- A shaft under test is pushed lightly against a stop rod; this part carries the rod's post at a distance from the shaft's support.
- Origin: back face of the support, on its middle plane; heights from the base plate.
- Support side: a steel block, x 0 to 13, 20 wide, top at height 191, with M4 threads 7.5 deep at x 6.5, y ±5.
- Far side: a post 20 wide and 10 thick, standing from height 191, fixed by two M4 screws along x at y ±5, height 196; they enter 6.4.
- The rod's axis is at height 215. Shaft ends up to 80 long and 15 in diameter project above this part, with their axis up to 5 higher.
- Thrust on the rod: 5 N at most. The stop should yield less than 5 µm.
- 60 a year.

The shaft end needs 80 mm, so the post stands at 92 mm. That leaves room for the rod's tip to be drawn clear.

The bar is C45, 92 × 20 × 10 mm, milled all over and nickel plated. With its top at 201 it lies 14 mm below the rod's axis, so a 15 mm shaft passes freely.

Stiffness is ample. The thrust acts 19 mm above the bar's middle: 5 × 19 = 95 N mm. Over the 79 mm beyond the block, with I = 20 × 10³/12 = 1,667 mm⁴, the end sinks M·L²/2EI = 0.8 µm and tilts M·L/EI = 0.021 mrad. At the rod, 19 mm higher, this tilt yields 0.4 µm along the thrust, of the 5 µm allowed.

Ten millimetres also suits the screws. At the block, counterbores 4.4 mm deep sink the M4 heads and leave 5.6 mm under them. In the end face, two M4 threads 7.5 mm deep sit at mid-thickness, with 3 mm of steel above and below.

The part in FreeCAD (millimetres):

```python
"""Stop bar."""

import FreeCAD as App
import Part
from FreeCAD import Vector

UP = Vector(0, 0, 1)
RIGHT = Vector(1, 0, 0)
BOTH = (-1, 1)
PITCH = {3: 0.5, 4: 0.7, 5: 0.8, 6: 1, 8: 1.25, 10: 1.5, 12: 1.75}
TAP_DRILL = {3: 2.5, 4: 3.3, 5: 4.2, 6: 5, 8: 6.8, 10: 8.5, 12: 10.2}
CLEARANCE = {3: 3.4, 4: 4.5, 5: 5.5, 6: 6.6, 8: 9}
COUNTERBORE = {3: 6, 4: 7.5, 6: 11}
HEAD_SINK = 4.4  # counterbore of an M4 cap screw
DRILL_POINT = 0.3  # length of a 118 degree point, in diameters
STOP_W = 20
STOP_BLOCK_L = 13
STOP_BAR_L, STOP_BAR_T, STOP_BAR_BOTTOM = 92, 10, 191
STOP_SCREW_Y, STOP_THREAD_L = 5, 7.5


def bore(points, face, d, depth):
    """Flat-bottomed or through holes in the face that looks along face."""
    return [Part.makeCylinder(d / 2, depth, p, face * -1) for p in points]


def drill(points, face, d, depth):
    """Blind holes that end in the drill's point."""
    tips = [Part.makeCone(d / 2, 0, DRILL_POINT * d, p - face * depth, face * -1) for p in points]
    return bore(points, face, d, depth) + tips


def tap(points, face, m, depth):
    """Blind tapped holes, drilled three pitches deeper than the thread."""
    return bore(points, face, m, depth) + drill(points, face, TAP_DRILL[m], depth + 3 * PITCH[m])


def counterbore(points, face, m, through, sink):
    return bore(points, face, CLEARANCE[m], through) + bore(points, face, COUNTERBORE[m], sink)


top = STOP_BAR_BOTTOM + STOP_BAR_T
bar = Part.makeBox(STOP_BAR_L, STOP_W, STOP_BAR_T, Vector(0, -STOP_W / 2, STOP_BAR_BOTTOM))
bar = bar.cut(counterbore([Vector(STOP_BLOCK_L / 2, s * STOP_SCREW_Y, top) for s in BOTH], UP, 4, STOP_BAR_T, HEAD_SINK))
bar = bar.cut(tap([Vector(STOP_BAR_L, s * STOP_SCREW_Y, top - STOP_BAR_T / 2) for s in BOTH], RIGHT, 4, STOP_THREAD_L))

result = bar.removeSplitter()
Part.show(result)
```
